We need the finger that carries a pressing pad from a pneumatic gripper under a belt conveyor to the side of a carton. Two per machine, 40 a year, dry hall.

Measure x from the conveyor's middle and z from the jaw's top face, with the jaws fully closed.
- Jaw: 20 mm wide, x 6 to 36, M5 threads at x 14 and 28.
- Returning belt: its underside is at z 10.
- Conveyor side: outer face at x 98, from z 14 up to z 56.
- Label feeders, outside the fingers: a wall at x 120 beside the right finger and at x 145 beside the left, both higher than the finger. The opened finger must clear them.
- Pad plate: 18 mm high, centred at z 73, back face at x 82, with two M3 threads 10 mm apart along the conveyor.

The jaw opens 11 mm outward. The pad meets the carton 2 mm before the jaw is closed, then pushes with 160 N, or 190 N at the highest air pressure. The finger must not use up those 2 mm by bending.

The pad sits above the belt and the jaw below it, so the finger is a C that passes under the belt and up outside the conveyor.

The foot is 8 mm thick, which leaves 2 mm under the belt. The back runs from x 99.5 to 106.5, 1.5 mm clear of the conveyor's side. With the jaw open it reaches x 117.5, 2.5 mm short of the right feeder's wall, so it can't simply be made thicker outward. At 190 N its root sees 190 × 65 / (20 × 7²/6) = 76 MPa, which 6061-T6 carries easily.

Stiffness matters more. At 190 N the back bends about 0.4 mm and the foot's bending tilts the pad another 1.0. That makes about 1.5 of the 2 mm available.

The profile is milled from a block, 20 mm wide like the jaw, with 4.5 mm radii in the two inner corners under load. The jaw screws are countersunk so that their heads stay below the belt. Two long M3 screws pass through the 24.5 mm arm from outside. On the left finger a key reaches them. On the right one the feeder leaves only 13.5 mm, too little for a key, so those screws go in before the feeder is mounted, and it has to come off whenever that pad is changed.

The part in CadQuery (millimetres):

```python
"""Gripper finger."""

import cadquery as cq

CLEAR = {3: 3.4, 4: 4.5, 5: 5.5, 6: 6.6, 8: 9}
SUNK_HEAD = 2.24  # diameters across the head of ISO 10642
TABLE_Z = 993
CARTON_W = 140
OVERTRAVEL = 2  # the pads meet the carton this far before the jaws are closed
GRIPPER_BODY = (90, 40, 34)
JAW_X = (6, 36)
JAW_H = 8
JAW_SCREWS = (14, 28)
FINGER_W, FINGER_FOOT_T, FINGER_BACK, FINGER_ARM, PRESS_BLOCK_T = 20, 8, (99.5, 106.5), (1099, 1117), 8
PRESS_PLATE_T = 6
PRESS_PLATE_SCREWS = (-5, 5)
FINGER_Z, PRESS_BLOCK_X = TABLE_Z + GRIPPER_BODY[2] + JAW_H, CARTON_W / 2 - OVERTRAVEL


def middle(ends):
    return (ends[0] + ends[1]) / 2


(inner, outer), (under, top) = FINGER_BACK, [z - FINGER_Z for z in FINGER_ARM]
tip = PRESS_BLOCK_X + PRESS_BLOCK_T + PRESS_PLATE_T
corners = [(JAW_X[0], 0), (outer, 0), (outer, top), (tip, top), (tip, under), (inner, under), (inner, FINGER_FOOT_T), (JAW_X[0], FINGER_FOOT_T)]

finger = (
    cq.Workplane("XZ")
    .polyline(corners)
    .close()
    .extrude(FINGER_W / 2, both=True)
    .edges("|Y and >X")
    .fillet(3)
    .edges("|Y")
    .filter(lambda e: abs(e.Center().x - inner) < 0.01)
    .fillet(4.5)
)
finger = (
    finger.copyWorkplane(cq.Workplane("XY", origin=(0, 0, FINGER_FOOT_T)))
    .pushPoints([(x, 0) for x in JAW_SCREWS])
    .cskHole(CLEAR[5], SUNK_HEAD * 5, 90)
)
finger = (
    finger.copyWorkplane(cq.Workplane("YZ", origin=(outer, 0, middle((under, top)))))
    .pushPoints([(y, 0) for y in PRESS_PLATE_SCREWS])
    .cskHole(CLEAR[3], SUNK_HEAD * 3, 90)
)

result = finger
```
